This is the soft lower jaw of a large animatronic dinosaur, about 1.2 m long, which opens 25°.

Datum is the jaw hinge: X toward the snout, Z up, mouth shut. The upper lip above you runs at Z 83 from X 295 to 495, at 13 from X 785 to 935, and at -53 at the snout, X 1,265. Its half width is 162 mm at X 295, 134 at 495, 94 at 785 and about 85 from 935 on. The two lips must not touch.

Inside is a steel frame with three 6 mm rod hoops, at X 325, 525 and 725, which are bent to your inner surface. A stretch skin is glued over the rear edge, at X 5. On each side stand 17 teeth between X 610 and 1,203, with roots 8 mm thick and 24 deep. Tooth crowns are up to 18 mm thick. Rain gets in. Light weight matters, as a small motor lifts it. 20 a year.

A jaw that is lifted all day should be a shell. I foam it in a shut two-part mould, as a trough open at the top that drops over the hoops from below and is glued to them. The wall is 30 mm, and thicker under the throat, where a pouch swells down by up to 26 mm.

The lip follows the upper one at a distance: 14 mm below it at X 295 and 46 mm at X 785, where the teeth need room. The tooth sockets are 8 mm wide and 24 mm deep, set in 12 mm from the lip. That leaves 8 mm of foam outside the root and about 14 inside.

All sockets stand upright, the way the mould opens, so plain pins can form them. Two 10 mm drain holes go through the bottom in the same direction, at X 595 and 1,110. The lip scales are only 3 mm deep and fade out toward the chin.

The part in CadQuery (millimetres):

```python
"""Jaw foam. X runs forward from the head's yaw axis and Z up from the ground, so the jaw hinge lies at X 235, Z 1585."""

import math
import cadquery as cq

HEAD_WALL = 30
THROAT_BAND = 131  # pitch
JAW = [(240, 1586, 1436, 164), (380, 1628, 1440, 168), (530, 1654, 1434, 158), (730, 1648, 1426, 132), (870, 1596, 1426, 110), (1020, 1552, 1428, 92), (1170, 1538, 1416, 80), (1290, 1532, 1398, 80), (1370, 1518, 1392, 82), (1475, 1502, 1392, 80)]
CHIN = 95  # length of the rounded end
LIP_SCALE = 38
POUCH = (520, 260, 26)  # the throat pouch under the jaw: station, spread, depth
TOOTH_ROOT, TOOTH_IN = (8, 24), 12  # diameter and depth of the root; set in from the lip
LOWER_TEETH = [*range(847, 1400, 38), 1414, 1446]
JAW_DRAINS, JAW_DRAIN = (830, 1345), 10


def sin(degrees):
    return math.sin(math.radians(degrees))


def cos(degrees):
    return math.cos(math.radians(degrees))


def steps(first, last, pitch):
    """Even steps from first to last, about one pitch apart."""
    count = max(round(abs(last - first) / pitch), 1)
    return [first + (last - first) * k / count for k in range(count + 1)]


def bell(value, middle, spread):
    return math.exp(-(((value - middle) / spread) ** 2))


def ramp(value, start, end):
    """A smooth rise from 0 at start to 1 at end."""
    t = min(max((value - start) / (end - start), 0), 1)
    return t * t * (3 - 2 * t)


def along(rows, s):
    """The values at station s, on smooth curves through rows that begin with their station."""
    k = min(max(sum(row[0] <= s for row in rows) - 1, 0), len(rows) - 2)
    p, a, b, q = rows[max(k - 1, 0)], rows[k], rows[k + 1], rows[min(k + 2, len(rows) - 1)]
    h = b[0] - a[0]
    t = (s - a[0]) / h
    return [(1 + 2 * t) * (1 - t) ** 2 * a[i] + t * t * (3 - 2 * t) * b[i] + h * t * (1 - t) * ((1 - t) * (b[i] - p[i]) / (b[0] - p[0]) - t * (q[i] - a[i]) / (q[0] - a[0])) for i in range(1, len(a))]


def oval(turn, power):
    """Across and along, on a full oval of half size 1, at an angle from its end."""
    size = (abs(sin(turn)) ** power + abs(cos(turn)) ** power) ** (-1 / power)
    return size * sin(turn), size * cos(turn)


def faceted(facets):
    """The solid inside flat facets, each a row of points."""
    faces = [cq.Face.makeFromWires(cq.Wire.makePolygon(points, close=True)) for points in facets]
    return cq.Solid.makeSolid(cq.Shell.makeShell(faces))


def lofted(sections):
    """The solid through a row of sections, each a ring of points, in flat facets."""
    facets = [sections[0][::-1], sections[-1]]
    for a, b in zip(sections, sections[1:]):
        for k in range(len(a)):
            if abs(a[k - 1].y + a[k].y) < 1e-6:  # level from side to side, so flat as a whole
                facets.append([a[k - 1], a[k], b[k], b[k - 1]])
            else:
                facets += [[a[k - 1], a[k], b[k - 1]], [b[k - 1], a[k], b[k]]]
    return faceted(facets)


def lump(surface, stations, turns):
    """The solid inside a surface, or inside a part of it."""
    return lofted([[surface(s, turn) for turn in turns] for s in stations])


def rounding(s, end, length):
    """What is left of a section in a rounded end."""
    return math.sqrt(1 - 0.985 * (max(s - end + length, 0) / length) ** 2)


def head_stations(first, end, length, pitch):
    even = [k * pitch for k in range(round(first / pitch) + 1, round((end - length) / pitch))]
    return [first, *even, *(end - length + length * sin(a) for a in steps(0, 90, math.degrees(pitch / length)))]


def jaw(s, turn, inset=0.0):
    """A point of the lower jaw, in the head's axes: turn is 0 under the chin and 90 at the left lip."""
    lip, low, half = along(JAW, s)
    left = rounding(s, JAW[-1][0] - inset, CHIN - inset)
    across, down = oval(turn, 2.1 + 0.7 * ramp(s, 240, 450))
    wide, deep = (half - inset) * left * (1 - 0.04 * down), (lip - low - inset) * (0.25 + 0.75 * left)
    if inset == HEAD_WALL:
        return cq.Vector(s, wide * across, lip + 5 - (deep + 5) * down)
    pouch = bell(s, POUCH[0], POUCH[1]) * ramp(s, 240, 330) * ((POUCH[2] - 8 * sin(180 * s / THROAT_BAND) ** 6) * ramp(abs(turn), 36, 10) - 7 * bell(abs(turn), 36, 6))
    scales = 3 * cos(180 * s / LIP_SCALE) ** 4 * ramp(abs(turn), 40, 70) * ramp(s, 600, 800) * left
    return cq.Vector(s, (wide - scales) * across, lip - (deep + pouch) * down)


def lip_point(s, inset):
    """A point of the left lip, set in from its edge."""
    reach = min(LIP_SCALE / 2, JAW[-1][0] - s)
    way = jaw(s + reach, 90) - jaw(s - reach, 90)
    point = jaw(s, 90) + cq.Vector(way.y, -way.x, 0).normalized() * inset
    return cq.Vector(point.x, point.y, jaw(point.x, 90).z)


start, end = JAW[0][0], JAW[-1][0]
lip_points = [lip_point(s, TOOTH_IN) for s in LOWER_TEETH]
sockets = (
    cq.Workplane("XY")
    .pushPoints([(p.x, side * p.y, p.z) for p in lip_points for side in (-1, 1)])
    .cylinder(2 * TOOTH_ROOT[1], TOOTH_ROOT[0] / 2)
)
drains = (
    cq.Workplane("XY")
    .pushPoints([jaw(s, 0).toTuple() for s in JAW_DRAINS])
    .cylinder(4 * HEAD_WALL, JAW_DRAIN / 2)
)
inside = lump(lambda s, turn: jaw(s, turn, HEAD_WALL), head_stations(start - 5, end - HEAD_WALL, CHIN - HEAD_WALL, 33), steps(-90, 90, 12))
foam = lump(jaw, head_stations(start, end, CHIN, LIP_SCALE / 3), steps(-90, 90, 7.5))

result = cq.Workplane(obj=foam).cut(cq.Workplane(obj=inside)).cut(sockets).cut(drains)
```
